Under a carton gripper's frame, a beam must carry the pivots of two swinging hooks and help to hold the suction pad. With the origin midway between the frame's rails, at their underside, the rails' slots take M8 screws at x = ±208. The pad's top lies at y = −103, with M8 screws from below at x = ±128 that pull up to 620 N each. Hook pivots are at x = ±360, y = −22. One has a vane actuator of 20 N m, with a 25 mm spigot 21 mm long and two M8 screws 62 and 86 mm inboard; the other takes a pivot screw with an M10 thread. Hook and actuator load an end with up to 100 N. Low weight matters, and 800 are needed each year.

All the holes but the rail and pad screws run across the beam, so it can be one flat profile cut from plate. I choose 6061-T6, 20 mm thick. That suits the actuator's 21 mm spigot and leaves metal beside M8 holes drilled into the edge.

Between the rails the beam is 70 mm deep. Two feet, 28 mm wide, reach down to the pad and have threads 22 mm deep. Under each rail I cut the plate back to 39 mm, so that an M8 × 50 screw reaches the slot nut.

That is the weakest place, as the screw's 9 mm hole leaves 11 mm of width. With 20 N m from the actuator and 100 N at 152 mm it sees 35,000 / 2,790 = 13 MPa.

The outer ends have 18 mm corners and keep at least 8.7 mm of metal round the spigot. Each beam has an actuator seat at one end and the M10 thread at the other.

CAD program (OpenSCAD, mm):

```openscad
// Outrigger. Here y = 0 lies 370 mm above the brief's origin, so the rails' underside is at y = -370.

$fn = 96;
eps = 0.01;

M8_PITCH = 1.25;
M8_CLEAR = 9;
RAIL_H = 80;
RAIL_X = 208;
RAIL_TOP = -290;
RAIL_LOW = RAIL_TOP - RAIL_H;
POST_X = 128;
PAD_Z = -473;
OUTRIGGER_T = 20;
OUTRIGGER_LOW = -440;
HOOK_PIVOT = [360, -392];
ACTUATOR_SPIGOT = 25;
ACTUATOR_SCREWS = [[-62, 0], [-86, 0]];

OUTRIGGER_SEAT = RAIL_LOW - 39;
END_X = HOOK_PIVOT[0] + 22;
END_LOW = HOOK_PIVOT[1] - 22;
END_R = 18;

// Cuts a blind thread down from the origin, with the tap drill's run-on below it.
module tapped(d, depth, pitch) {
    core = round((d - pitch) * 10) / 20;
    floor_z = depth + 2 * pitch;
    rotate_extrude()
        polygon([[0, eps], [d / 2, eps], [d / 2, -depth], [core, -depth],
                 [core, -floor_z], [0, -floor_z - core * tan(20)]]);
}

module through_hole(d) {
    translate([0, 0, -eps]) cylinder(d = d, h = OUTRIGGER_T + 2 * eps);
}

module half_outline() {
    inner_x = RAIL_X + 30;
    slope = (END_LOW - OUTRIGGER_SEAT) / (END_X - inner_x);
    round_x = END_X - END_R;

    polygon([[0, OUTRIGGER_LOW], [POST_X - 30, OUTRIGGER_LOW],
             [POST_X - 14, PAD_Z], [POST_X + 14, PAD_Z],
             [RAIL_X - 30, OUTRIGGER_SEAT], [inner_x, OUTRIGGER_SEAT],
             [inner_x, RAIL_LOW], [0, RAIL_LOW]]);

    // The arm tapers out to a rounded end.
    hull() {
        polygon([[inner_x, OUTRIGGER_SEAT], [inner_x + 1, OUTRIGGER_SEAT + slope],
                 [inner_x + 1, RAIL_LOW], [inner_x, RAIL_LOW]]);
        translate([round_x, RAIL_LOW - END_R]) circle(END_R);
        translate([round_x, OUTRIGGER_SEAT + slope * (round_x - inner_x) + END_R * sqrt(1 + slope * slope)])
            circle(END_R);
    }
}

module outrigger_blank() {
    linear_extrude(OUTRIGGER_T) {
        half_outline();
        mirror([1, 0]) half_outline();
    }
}

difference() {
    outrigger_blank();

    translate(HOOK_PIVOT) {
        through_hole(ACTUATOR_SPIGOT);
        for (p = ACTUATOR_SCREWS)
            translate(p) through_hole(8);
    }
    translate([-HOOK_PIVOT[0], HOOK_PIVOT[1]]) through_hole(10);

    for (side = [1, -1]) {
        translate([side * RAIL_X, RAIL_LOW + eps, OUTRIGGER_T / 2])
            rotate([90, 0, 0])
                cylinder(d = M8_CLEAR, h = RAIL_LOW - OUTRIGGER_SEAT + 2 * eps);
        translate([side * POST_X, PAD_Z, OUTRIGGER_T / 2])
            rotate([90, 0, 0])
                tapped(8, 22, M8_PITCH);
    }
}
```
